This block closes the tail of a pusher aircraft's ASA body and carries the motor's collar and two plug-on tail panels, 200 a year, from frost to 40 °C. Aft from the nose, it is glued in shells of 29.3 mm inner radius at 620 mm and 24.3 mm at 737, and the collar, bored 48.5 mm, seats at 744.5 with four M2.5 screws on a 21 mm radius, 30° off upright, bringing 27 N and 0.6 N m. The hinge lines start at 694 mm, 11 mm above the axis, rise 32.5° and sweep back 11°; parallel to them, 42 and 66 mm ahead, each panel needs a fixed 4 mm steel stub to slide onto and a seat for its 4 mm locating pin with an M3 lock screw, and 13 N acts 160 mm along the stub's line. A 10 mm conduit must slide through low down, an 8 mm thick motor plug is held behind it, and a linkage carrier of 23.7 x 38.7 mm fits in from below at 695.5 mm, held by M3 screws through the top at 678 and 713 mm. At each side, level with the axis, a longeron's 1.2 mm web reaches in as far as 627 mm.

The panels' seats lie at compound angles inside a taper, which would need a mould with several slides. At 200 a year I sinter it from PA12, which also grows with heat much as the ASA round it does.

Most of it is a 1.2 mm shell glued to the body over 117 mm. Material goes where load enters: a 9.6 mm boss round each stub, 7.6 mm round each locating pin, and a 1.4 mm web between. The stub sits about 16 mm deep, and the panel's 2 N m presses the nylon at about 11 MPa at its ends.

Sintering is too coarse for these seats, so they are printed 0.6 mm small, 3.5 mm across, and drilled to 4.1 mm in a jig. Sintered holes stray by about 0.2 mm in size and place, which takes up to 0.3 mm a side to clean up; seats only 0.05 mm small would have 0.025 mm. The locating pin's seat is 0.5 mm longer along the chord, to take up error in the 24 mm pitch, so it is finished with a 4.1 mm slot drill that moves 0.5 mm in the jig.

A 48.2 mm spigot centres the collar, with four 7 mm bosses for inserts. The conduit slides in a 10.4 mm eye, two bevelled jaws grip the plug, and the top is open for the carrier. The jaws stand 9.2 mm apart and each is lined with 1 mm foam tape, which leaves 7.2 mm, so the plug squeezes the foam by 0.8 mm in all. Bare jaws 7.97 mm apart would grip it by only 0.03 mm, and sintering's spread of about 0.2 mm could leave it loose.

The model, in CadQuery:

```python
"""Tail block."""

import math
import cadquery as cq

AXIS_Z = 45.5  # the pod's axis above its belly
NOSE_R = 42.5
POD_ROWS = [(100, 44), (170, 45), (250, 45.5), (330, 45), (400, 44), (450, 42), (500, 38.5), (550, 34.5), (600, 31.5), (670, 28), (737, 25.5)]  # x, radius
POD_END = POD_ROWS[-1][0]
WALL = 1.2
BOND = 0.2
PLAY = 0.15  # each side of a printed or laser-cut fit
GAP = 0.5  # the bevel on each of the plug's jaws opens by this much
LONGERON_END = 627
LONGERON_WEB = 1.2
CONDUIT, CONDUIT_ENDS = (10, 9), (cq.Vector(388, 0, -31), cq.Vector(695, 0, -11.5))  # the motor's leads run in it, apart from the tail's linkage
CONDUIT_SEAT, CONDUIT_EYE_D = (684, 692), 13  # it is bonded in the rear frame only, and slides in this eye of the tail block as the shells grow with the heat
M3_HOLE = 3.4
PLUG_T = 8
JAWS = (712, 728, -14, 1.2)
JAW_TAPE, JAW_SQUEEZE = 1, 0.4  # foam tape lines each jaw, and the plug presses it in this far
TAIL_Z, TAIL_UP = 11, 32.5  # the V's apex above the axis; each panel above the level
TAIL_HINGE_X = 694
TAIL_SWEEP = 11
TAIL_ROD_U = -42
TAIL_STUB, TAIL_STUB_V = (4, 60), -4.5  # a hardened pin, bonded in the tail block; the tube slides onto it
TAIL_PIN, TAIL_PIN_U, TAIL_PIN_V, LOCK_V = (4, 40), -66, -6.5, 3  # locating pin and its lock screw
LOCK_OFFSET = 2.75
SOCKET_PLAY, SOCKET_OVER = 0.05, 1  # every seat at the tail's root is drilled to size in a jig; the locating pin's is this much deeper than the pin
DRILL_STOCK = 0.6  # the seats are drawn as sintered, this much under their finished size, so that the drill cleans up all round
PIN_FLOAT = 0.25  # the locating pin's socket is longer along the chord, and takes up the error of the pitch
BLOCK_X, BLOCK_WALL, BLOCK_WINDOW, WEB_END_U = 620, 1.2, (655, 0, 46, 36, 6), -28  # the tail block
CARRIER = (695.5, 0, 24, 39, 3)
CARRIER_SCREWS = (678, 713)
SOCKET_D, SOCKET_V = (9.6, 7.6), -10  # round the stub and the locating pin
LOCK_TOP, LOCK_FOOT, LOCK_BOSS_D, LOCK_HEAD_D = 7.3, -4.5, 8, 6.2  # the lock screw's head seats on its insert this far above the pin's axis
COLLAR_BOSS_D, COLLAR_BOSS_L, COLLAR_SPREAD = 7, 11, 30  # its bosses stand so many degrees off upright, and let the carrier pass
COLLAR_L = 10
COLLAR_FLOOR = 2.5
COLLAR_BORE = 48.5
COLLAR_SCREWS = 21
MOTOR_X = POD_END + COLLAR_L
TAIL_AT = cq.Location((0, 0, TAIL_Z), (1, 0, 0), TAIL_UP)
TAIL_HINGE = cq.Location((TAIL_HINGE_X, 0, 0), (0, 0, 1), -TAIL_SWEEP)
ALONG_V = cq.Location((0, 0, 0), (1, 0, 0), -90)  # lays z along the span


def rod(place, d, start, end):
    return cq.Workplane(cq.Plane(place)).workplane(offset=start).circle(d / 2).extrude(end - start)


def slab(x, y, z, place=cq.Location()):
    return (
        cq.Workplane(cq.Plane(place))
        .workplane(offset=z[0])
        .moveTo(x[0], y[0])
        .box(x[1] - x[0], y[1] - y[0], z[1] - z[0], centered=False)
    )


def rounded(x, y, length, width, r, low=-60, high=60):
    return (
        cq.Workplane("XY", origin=(x, y, low))
        .rect(length, width)
        .extrude(high - low)
        .edges("|Z")
        .fillet(r)
    )


def pod_line(inset=0):
    rows = [(x, r - inset) for x, r in [(NOSE_R, NOSE_R), *POD_ROWS]]
    (x0, r0), (x1, r1) = rows[-2:]
    return cq.Workplane("XY").spline(rows, tangents=[(1, 0.02), (x1 - x0, r1 - r0)])


def pod_radius(x):
    line, low, high = pod_line().val(), 0, 1
    for _ in range(24):
        mid = (low + high) / 2
        low, high = (mid, high) if line.positionAt(mid).x < x else (low, mid)
    return line.positionAt(low).y


def pod_body(inset=0, over=0):
    """The pod aft of its nose."""
    line = pod_line(inset)
    end = line.val().positionAt(1) + line.val().tangentAt(1) * over
    return (
        line.polyline([*([(end.x, end.y)] if over else []), (end.x, 0), (NOSE_R, 0)], includeCurrent=True)
        .close()
        .revolve(360, (0, 0, 0), (1, 0, 0))
        .rotate((0, 0, 0), (1, 0, 0), -90)
    )


def tail_line(u):
    """A line in the right tail panel, parallel to its hinge."""
    return TAIL_AT * TAIL_HINGE * cq.Location((u, 0, 0)) * ALONG_V


def on_top(x):
    """On the pod's back, square to it."""
    slope = math.degrees(math.atan2(pod_radius(x - 5) - pod_radius(x + 5), 10))
    return cq.Location((x, 0, pod_radius(x)), (0, 1, 0), slope)


LOCK_AT = TAIL_AT * TAIL_HINGE * cq.Location((TAIL_PIN_U + LOCK_OFFSET, LOCK_V, 0))
CARRIER_PLACES = [on_top(x) for x in CARRIER_SCREWS]


def conduit_z(x):
    front, rear = CONDUIT_ENDS
    return front.z + (rear.z - front.z) * (x - front.x) / (rear.x - front.x)


FIREWALL_X = MOTOR_X - COLLAR_FLOOR
COLLAR_PLACES = [
    (turn * COLLAR_SCREWS * math.sin(math.radians(COLLAR_SPREAD)), side * COLLAR_SCREWS * math.cos(math.radians(COLLAR_SPREAD)))
    for side in (1, -1)
    for turn in (-1, 1)
]
CONDUIT_WAY = CONDUIT_ENDS[1] - CONDUIT_ENDS[0]
CONDUIT_AT = cq.Plane(CONDUIT_ENDS[0], cq.Vector(0, 1, 0), CONDUIT_WAY).location
TAIL_SOCKETS = [(tail_line(TAIL_ROD_U), TAIL_STUB[0] + 2 * SOCKET_PLAY, TAIL_STUB_V),
                (tail_line(TAIL_PIN_U), TAIL_PIN[0] + 2 * SOCKET_PLAY, TAIL_PIN_V - SOCKET_OVER)]  # line, bore, floor


def socket(line, bore, floor, longer=0):
    """A blind seat as it is sintered, a little under its drill; `longer` draws it out along the chord."""
    bore -= DRILL_STOCK
    seat = cq.Workplane(cq.Plane(line)).workplane(offset=floor)
    seat = seat.slot2D(bore + longer, bore) if longer else seat.circle(bore / 2)
    point = cq.Solid.makeCone(bore / 2 - 0.1, 0, 0.3 * bore, cq.Vector(0, 0, floor), cq.Vector(0, 0, -1))  # the drill's point
    return seat.extrude(30 - floor).union(cq.Workplane(obj=point.moved(line)))


def collar_rods(d, length):
    """One at each of the collar's screws, forward from the firewall."""
    return cq.Workplane("YZ", origin=(FIREWALL_X, 0, 0)).pushPoints(COLLAR_PLACES).circle(d / 2).extrude(-length)


hinge, spigot, (front, back, top, thick) = TAIL_AT * TAIL_HINGE, COLLAR_BORE / 2 - PLAY, JAWS
right = slab((TAIL_PIN_U, WEB_END_U), (-16, 25), (-0.7, 0.7), hinge)  # web
for (line, _, _), d in zip(TAIL_SOCKETS, SOCKET_D):
    right = right.union(rod(line, d, SOCKET_V, 20))
right = right.union(rod(LOCK_AT, LOCK_BOSS_D, LOCK_FOOT, 20)).intersect(slab((BLOCK_X, POD_END), (0, 40), (0, 40)))

# it grips the motor's plug, which its bevel leads in
y = PLUG_T / 2 + JAW_TAPE - JAW_SQUEEZE
jaw = (
    cq.Workplane("XY", origin=(0, 0, top))
    .polyline([(front, y), (back - 3, y), (back, y + GAP), (back, y + thick + GAP / 2), (front, y + thick + GAP / 2)])
    .close()
    .extrude(-AXIS_Z)
)

eye = (
    rod(CONDUIT_AT, CONDUIT_EYE_D, *(x - CONDUIT_ENDS[0].x for x in CONDUIT_SEAT))
    .union(slab((CONDUIT_SEAT[0] + 1, CONDUIT_SEAT[1] - 1), (-3, 3), (-40, conduit_z(CONDUIT_SEAT[0]))))
    .cut(rod(CONDUIT_AT, CONDUIT[0] + 2 * BOND, 0, POD_END))
)
holes = [socket(*TAIL_SOCKETS[0]), socket(*TAIL_SOCKETS[1], 2 * PIN_FLOAT),
         rod(LOCK_AT, 3.2, LOCK_FOOT - 1, 20), rod(LOCK_AT, 4, LOCK_TOP - 4, 20), rod(LOCK_AT, LOCK_HEAD_D, LOCK_TOP, 20)]

hollow = pod_body(WALL + BOND + BLOCK_WALL, 12)
for solid in (right, right.mirror("XZ"), collar_rods(COLLAR_BOSS_D, COLLAR_BOSS_L), eye, jaw, jaw.mirror("XZ")):
    hollow = hollow.cut(solid)

block = (
    pod_body(WALL + BOND)
    .intersect(slab((BLOCK_X, POD_END + 1), (-40, 40), (-40, 40)))
    .union(cq.Workplane("YZ", origin=(POD_END, 0, 0)).circle(spigot).extrude(FIREWALL_X - POD_END))
    .cut(hollow)
    .cut(rounded(*BLOCK_WINDOW, -60, -8))
    .cut(rounded(*CARRIER, 8))
    .cut(slab((BLOCK_X - 1, LONGERON_END + PLAY), (-40, 40), (-LONGERON_WEB / 2 - PLAY, LONGERON_WEB / 2 + PLAY)))
)
for hole in holes:
    block = block.cut(hole).cut(hole.mirror("XZ"))
for place in CARRIER_PLACES:
    block = block.cut(rod(place, M3_HOLE, -5, 0))
block = block.cut(collar_rods(3.5, 5))  # M2.5 inserts
block = block.cut(collar_rods(2.7, COLLAR_BOSS_L + 1))

result = block
```
